The inner rings of two bearings on a ball screw must be clamped endwise and stay clamped while the screw reverses at up to 3,000 rpm.

- The screw has an M12 x 1 thread. A steel spacer, 17 mm outside, ends square to the axis; take its end as zero.
- A pulley hub begins at 8 mm.
- Up to 1.6 mm, the piece turns inside a fixed ring with a 23.5 mm bore.
- Beyond that, four fixed screw heads leave a 29 mm circle free for a tool, up to 5.6 mm.
- Peak thrust through the joint: 1,220 N, in both directions.
- It must be locked without marking the screw's thread, and come off for a bearing change.
- 500 a year.

A hexagon nut suits the space, since a socket can come over the shaft end before the pulley is fitted. I turn it from 19.05 mm hexagon bar in C45 and blacken it.

The corners measure 22 mm, which leaves 0.75 mm in the 23.5 bore. The nut is 7.5 mm long. That stops 0.5 mm short of the hub and leaves 5.9 mm of hexagon outside the fixed ring.

Thread and bearing face are cut in one chucking. A face that is out of square would bend the screw as it clamps. Both ends have 1.5 mm chamfers, and the flat that remains still covers the 17 mm spacer.

For locking, one M4 hole goes through a flat at half length, clear of the fixed ring. A short set screw with a brass tip presses on the thread there without marking it, and backs out for service. The wall under the flat is 3.5 mm.

The part in CadQuery (millimetres):

```python
"""Locknut."""

import math

import cadquery as cq

FIXED_BEARING = (12, 28, 8)
LOCKNUT_AF, LOCKNUT_D, LOCKNUT_L, LOCKNUT_BEVEL = 19.05, 22.1, 7.5, 1.5  # M12 x 1

hexagon = (
    cq.Workplane("XY")
    .polygon(6, LOCKNUT_AF / math.cos(math.pi / 6))
    .extrude(LOCKNUT_L)
)

nut = (
    cq.Workplane("XY")
    .circle(LOCKNUT_D / 2)
    .extrude(LOCKNUT_L)
    .edges("%CIRCLE")
    .chamfer(LOCKNUT_BEVEL)
    .intersect(hexagon)
    .faces(">Z")
    .workplane(origin=(0, 0, LOCKNUT_L))
    .hole(FIXED_BEARING[0])
)

blind = (
    cq.Workplane("XZ", origin=(0, LOCKNUT_AF / 2, LOCKNUT_L / 2))
    .circle(4 / 2)
    .extrude(LOCKNUT_AF / 2)
)

result = nut.cut(blind)
```
